A load-carrying exoskeleton has a square tube spar up the left of the wearer's back. This part caps it and holds two things: a strap that steadies the shoulder harness, and the line that carries a hand load.

Datum: centre of the spar's top end; x outward, y backward, z up along the spar.

- Spar: 19.05 mm square, with M4 threads in its rear face at z = -10 and -28.
- Strap: 25 mm webbing round a 5 mm steel bar, 40 mm long, parallel to x and centred at (-8, -8, 20). It pulls forward.
- Line: 4 mm thick, leaving at (18, -21, -29), 45 degrees forward of straight down, through an eyelet with a 10 x 8 mm shank and a 19 mm rim. A stop sleeve 8 mm across and 10 long holds its end. The pull is 123 N.
- Stay above z = -45; the back plate and its cover end just below that.
- Outdoor use, in rain.
- 100 a year.

One piece has to join a square socket, a cross bar and a slanted line bore. Powder-printed PA12 makes that shape without a mould.

The socket is 19.55 mm square and covers 42 mm of the spar. Its play lies in front, so the two screws draw it against the spar's rear face. A pocket 27 mm wide opens forward round the strap's bar, which is bonded in a 5.2 mm bore.

The line runs through a tapered boss, 21 mm across at the eyelet. Inside, a 5 mm bore widens to 8.4 mm at a depth of 18 mm, and the stop sleeve rests on that step: 123 N / 30.6 mm² = 4 MPa.

The rest is hollow, with 2.4 mm walls kept round socket, pocket and bores. Two 9 mm holes open the hollow to the socket, so loose powder can leave before the spar covers them.

CAD program (build123d, mm):

```python
"""Left shoulder guide. The spar's top end, the brief's datum, lies at z = 400 here; the axes run the same way."""

from functools import cache
from build123d import *

POTTING_GAP = 0.2
SPAR_W = 19.05
SPAR_LENGTH = 400
GUIDE_SCREWS = (372, 390)
FRAME_HOLE_D = 5
WELL_D = 8.6
GUIDE_ROWS = ((358, -13, 22, 26, 0), (372, -16, 25, 29, 0), (394, -24, 26, 32, 4), (414, -31, 26, 34, 12), (425, -31, 25, 32, 17), (431, -25, 19, 22, 18))  # along the spar, from x, to x, depth, slant
GUIDE_BAR, GUIDE_BAR_D, GUIDE_BAR_L = (-8, -8, 420), 5, 40
GUIDE_SEAM_W, GUIDE_SEAM_DEPTH = 1, 0.8  # round its cap
GUIDE_WALL, GUIDE_PLAY, GUIDE_VENT_D, GUIDE_VENT_AT = 2.4, 0.5, 9, (4, 377)  # it is hollow, and its powder leaves by the spar's socket
LINE_D = 4
LINE_STOP_D = 8
LINE_STOP_AT = 18
EYELET_AT, EYELET_TILT, EYELET_BOSS_D, EYELET_BOSS_L = (18, -21, 371), 45, 21, 22
EYELET_SHANK_D = 10
EYELET_SHANK_L = 8
STRAP_W = 25


def rounded(plane, length, width, corner):
    with BuildSketch(plane) as outline:
        RectangleRounded(length, width, corner)
    return outline.sketch


def disc(plane, d):
    with BuildSketch(plane) as outline:
        Circle(d / 2)
    return outline.sketch


def on(plane, x=0, y=0, z=0, turn=0):
    """A plane that is shifted along its own axes and turned about its normal."""
    return Plane(plane.location * Pos(x, y, z) * Rot(0, 0, turn))


GUIDE_SEAT = 11.5  # the screws' seats, behind the spar's middle


def eyelet_seat(side):
    """Where a hand line's eyelet sits on its guide; the line leaves along -z."""
    return Plane(Pos(side * EYELET_AT[0], *EYELET_AT[1:]) * Rot(-EYELET_TILT, 0, 0))


@cache
def make_left_shoulder_guide():
    """It caps the spar and carries the load lifter and the hand line."""
    (x, y, z), seat, socket = GUIDE_BAR, eyelet_seat(1), SPAR_W + GUIDE_PLAY
    section = lambda s, x0, x1, depth, slant, more=0: rounded(Plane(Pos((x0 + x1) / 2, 0, s) * Rot(0, slant, 0)), x1 - x0 + 2 * more, depth + 2 * more, 0.33 * depth - 3 * (s < 380) + more)
    pocket = lambda more: rounded(Plane.XZ.shift_origin((x, 0, z)).offset(-y - 7 - more), STRAP_W + 2 + 2 * more, 11 + 2 * more, 2 + more)
    bar, upright = Plane.YZ.shift_origin((0, y, z)).offset(x + GUIDE_BAR_L / 2), (Align.CENTER, Align.CENTER, Align.MIN)
    with BuildPart() as room:  # walls stay round the spar, the lifter and the line
        loft([section(*row, -GUIDE_WALL) for row in GUIDE_ROWS])
        split(bisect_by=Plane(section(*GUIDE_ROWS[-2]).face()), keep=Keep.BOTTOM)
        split(bisect_by=Plane.XY.offset(GUIDE_SCREWS[0]), keep=Keep.TOP)
        Box(socket + 2 * GUIDE_WALL, 3 * socket, SPAR_LENGTH + GUIDE_WALL, align=upright, mode=Mode.SUBTRACT)
        extrude(pocket(GUIDE_WALL), 30, mode=Mode.SUBTRACT)
        extrude(disc(on(bar, z=GUIDE_WALL), GUIDE_BAR_D + 2 * GUIDE_WALL), -60, mode=Mode.SUBTRACT)
        extrude(disc(seat, EYELET_SHANK_D + 2 * GUIDE_WALL), 70, mode=Mode.SUBTRACT)
    with BuildPart() as guide:
        loft([section(*row) for row in GUIDE_ROWS])
        extrude(section(*GUIDE_ROWS[-2], 3) - section(*GUIDE_ROWS[-2], -GUIDE_SEAM_DEPTH), -GUIDE_SEAM_W, mode=Mode.SUBTRACT)
        add(room.part, mode=Mode.SUBTRACT)
        extrude(disc(seat, EYELET_BOSS_D), EYELET_BOSS_L, taper=10)
        with Locations((0, -GUIDE_PLAY / 2)):  # its screws draw it against the spar's rear face
            Box(socket, socket, SPAR_LENGTH, align=upright, mode=Mode.SUBTRACT)
        extrude(disc(Plane.XY.offset(SPAR_LENGTH), GUIDE_VENT_D), GUIDE_WALL, mode=Mode.SUBTRACT)
        extrude(disc(on(Plane.YZ, *GUIDE_VENT_AT), GUIDE_VENT_D), socket / 2 + GUIDE_WALL, mode=Mode.SUBTRACT)
        extrude(pocket(0), 20, mode=Mode.SUBTRACT)
        extrude(disc(bar, GUIDE_BAR_D + POTTING_GAP), -60, mode=Mode.SUBTRACT)
        for bore, start, length in ((EYELET_SHANK_D + POTTING_GAP, 0, EYELET_SHANK_L + 0.5), (LINE_D + 1, 0, LINE_STOP_AT), (LINE_STOP_D + 0.4, LINE_STOP_AT, 50)):
            extrude(disc(on(seat, z=start), bore), length, mode=Mode.SUBTRACT)
        for s in GUIDE_SCREWS:
            well = Plane((0, GUIDE_SEAT, s), z_dir=(0, 1, 0))
            extrude(disc(well, WELL_D), 10, mode=Mode.SUBTRACT)
            extrude(disc(well, FRAME_HOLE_D), -4, mode=Mode.SUBTRACT)
    return guide.part


result = make_left_shoulder_guide()
```
